Design the bottle shelf at the back of a wet bench. It also closes the top of the exhaust plenum behind it, where gaps may total 500 mm².

Datum: the bench's centreline, the back wall's front face, and the shelf's underside. The side walls stand at ±590 mm. In the left rear corner a service column reaches 70 mm in from the side wall and 100 mm out from the back wall; it passes up through the shelf. The plenum's front wall, 10 mm thick, meets the underside with its front face 100 mm out. Two brackets, 10 mm thick, support the underside at ±185 mm, from that wall to 280 mm out. An upstand 10 mm thick will be joined along the front edge.

It carries 100 N of bottles up to 120 mm across, in two rows. The chuck's axis is 508 mm out; leave 150 mm round it open above. Walls and brackets are welded polypropylene. Splashes of dilute chemicals occur. 20 a year.

The neighbours are welded polypropylene, so the shelf is PP sheet too: it can be welded to the walls, and it stands the splashes.

It is one 1,180 x 295 mm panel. That takes two rows of 120 mm bottles and, with the upstand, ends 305 mm from the back wall, over 200 mm short of the chuck's axis.

The longest span is 400 mm, from bracket to side wall. Taking only the 195 mm strip in front of the plenum, 100 N at mid-span gives 10,000 N mm over 3,250 mm³, about 3 MPa. That is low enough for PP under a lasting load, so 10 mm thickness will do.

A notch in the left rear corner passes the column with 2 mm to spare on each side. Over the plenum that leaves a slit of 90 × 2 = 180 mm², within the limit. Its inside corner has a 4 mm radius that a router cutter can leave. Everything is a flat outline, cut in one setting.

CAD program (OpenSCAD, mm):

```openscad
// Shelf.

$fn = 96;

WALL = 10; // polypropylene sheet
CORNER = 4; // inside corner that the router leaves
HALF = 600;
INSIDE = HALF - WALL;
DEPTH = 1100;
BACK_Y = 880;
PLENUM_Y = 780;
SHELF_Y = 575;
COLUMN_X = -520;
GAP = 2; // round the column
SHELF = [-INSIDE, INSIDE, SHELF_Y + WALL, BACK_Y];

function middle(span) = [(span[0] + span[1]) / 2, (span[2] + span[3]) / 2];

function extent(span) = [span[1] - span[0], span[3] - span[2]];

// Moves a panel, drawn in the cabinet's coordinates, to lie about its own middle.
module own(span) {
    translate(-middle(span))
        children();
}

module area(span) {
    translate(middle(span))
        square(extent(span), center = true);
}

linear_extrude(height = WALL)
    own(SHELF)
        difference() {
            area(SHELF);
            offset(r = CORNER)
                offset(delta = -CORNER)
                    area([-HALF, COLUMN_X + GAP, PLENUM_Y - GAP, DEPTH]);
        }
```
